- Carries the instruments of a compressor cabinet behind its front panel, and ties the two front posts.
- Datum: middle of its top edge, seen from the front. The front panel's top flange rests at this level.
- Gauge: case 50, flange 71, three M3 screws on a 63 circle, one at the top; centre 143 left, 120.5 down.
- Snap-in hour meter, body 45 × 22: 155 right, 69 down. Snap-in switch, body 13 × 33: 119 right, 76 down.
- The panel's 78 × 54 opening for these two, 148 right and 74.5 down, must not give access to the inside.
- Posts: M4 threads 213 to either side, 17 and 140 down; inner edges at 207, tops 5 down. Side strips at 221.5.
- Fixed behind: a stay, 25 to 45 down; pipe brackets, 84–204 and 128–156 down.
- Load: 300 N fore and aft from the stay, 127.5 left, 44 down.
- 1,200 a year; indoor air.

One plate can hold the instruments, close the opening behind the panel and tie the posts. I make it from 1.5 mm DC01, laser cut with one fold, and powder coat it with stay and brackets welded on.

It is 165 high, which takes in the gauge's flange; one bracket hangs lower. At 442 wide it covers the posts' faces and stays 0.5 off the strips. The top flange, 15 deep, stiffens the edge and backs the front panel's flange. It lies above the posts' tops. At 410 long it also ends 2 short of their inner edges, so that a post welded too high can't foul it.

The stay pulls nearest the upper left screw, which takes 300 × 96/123 × 340.5/426 = 187 N. That is light work for an M4. The four screw holes are 5.5, which gives 0.75 each way for the spread of welded posts.

The gauge's hole is 51, with three press nut holes round it. The snap-in bodies get 0.2 in width and height, so their catches still grip the edges.

The model, in OpenSCAD:

```openscad
// Instrument plate. Ties the front posts and carries gauge, hour meter and drive switch. Origin at the middle of its top outer corner.

$fn = 96;

eps = 0.01;
SIDES = [-1, 1];
CLEAR_5 = 5.5;  // clearance hole
CLINCH_3_HOLE = 4.2;
WIDTH = 450;
HEIGHT = 630;
SKIRT_Z = 56.5;
SHEET = 1.5;
SHEET_BEND = 1.5;
KNEE = SHEET + SHEET_BEND;
INNER = WIDTH / 2 - SHEET;
TOP_Z = SKIRT_Z + HEIGHT;
GAUGE_X = 143;
GAUGE_H = 508;
BASE_T = 3;
BASE_UNDER = 79;
DECK = BASE_UNDER + BASE_T;
RAIL_HALF = 221;
RAIL_FLANGE_HALF = 205;
RAIL_FLANGE = 15;
POST_HOLES = [463, 586];
POST_HOLE_IN = 10.5;
INSTRUMENT_LOW = 520;
GAUGE_CASE = 50;
GAUGE_CIRCLE = 63;
METER_X = -155;
METER_Z = 616;
METER_BODY = [45, 22];
ROCKER_X = -119;
ROCKER_Z = 609;
ROCKER_BODY = [13, 33];
GAUGE_Z = SKIRT_Z + GAUGE_H;

function arc(r, angles) = [for (a = angles) [r * cos(a) - KNEE, r * sin(a) - KNEE]];

// A bend of 90 degrees and its flange, with a short root inside the flat.
module fold(length, leg) {
    step = 360 / $fn;
    rotate([90, 0, 90])
        linear_extrude(length, center = true)
            polygon(concat(
                [[0, -KNEE - eps]],
                arc(KNEE, [0 : step : 90]),
                [[-leg, 0], [-leg, -SHEET]],
                arc(SHEET_BEND, [90 : -step : 0]),
                [[-SHEET, -KNEE - eps]]
            ));
}

module openings() {
    translate([GAUGE_X, GAUGE_Z]) {
        circle(GAUGE_CASE / 2 + 0.5);
        for (a = [90, 210, 330])
            rotate(a) translate([GAUGE_CIRCLE / 2, 0]) circle(CLINCH_3_HOLE / 2);
    }
    translate([METER_X, METER_Z])
        square([METER_BODY[0] + 0.2, METER_BODY[1] + 0.2], center = true);
    translate([ROCKER_X, ROCKER_Z])
        square([ROCKER_BODY[0] + 0.2, ROCKER_BODY[1] + 0.2], center = true);
    for (side = SIDES, h = POST_HOLES)
        translate([side * (INNER - POST_HOLE_IN), DECK + h]) circle(CLEAR_5 / 2);
}

module flat() {
    low = INSTRUMENT_LOW - TOP_Z + SHEET;
    rotate([90, 0, 0])
        linear_extrude(SHEET)
            difference() {
                translate([-RAIL_HALF, low]) square([2 * RAIL_HALF, -KNEE - low]);
                translate([0, SHEET - TOP_Z]) openings();
            }
}

union() {
    flat();
    fold(2 * RAIL_FLANGE_HALF, RAIL_FLANGE);
}
```
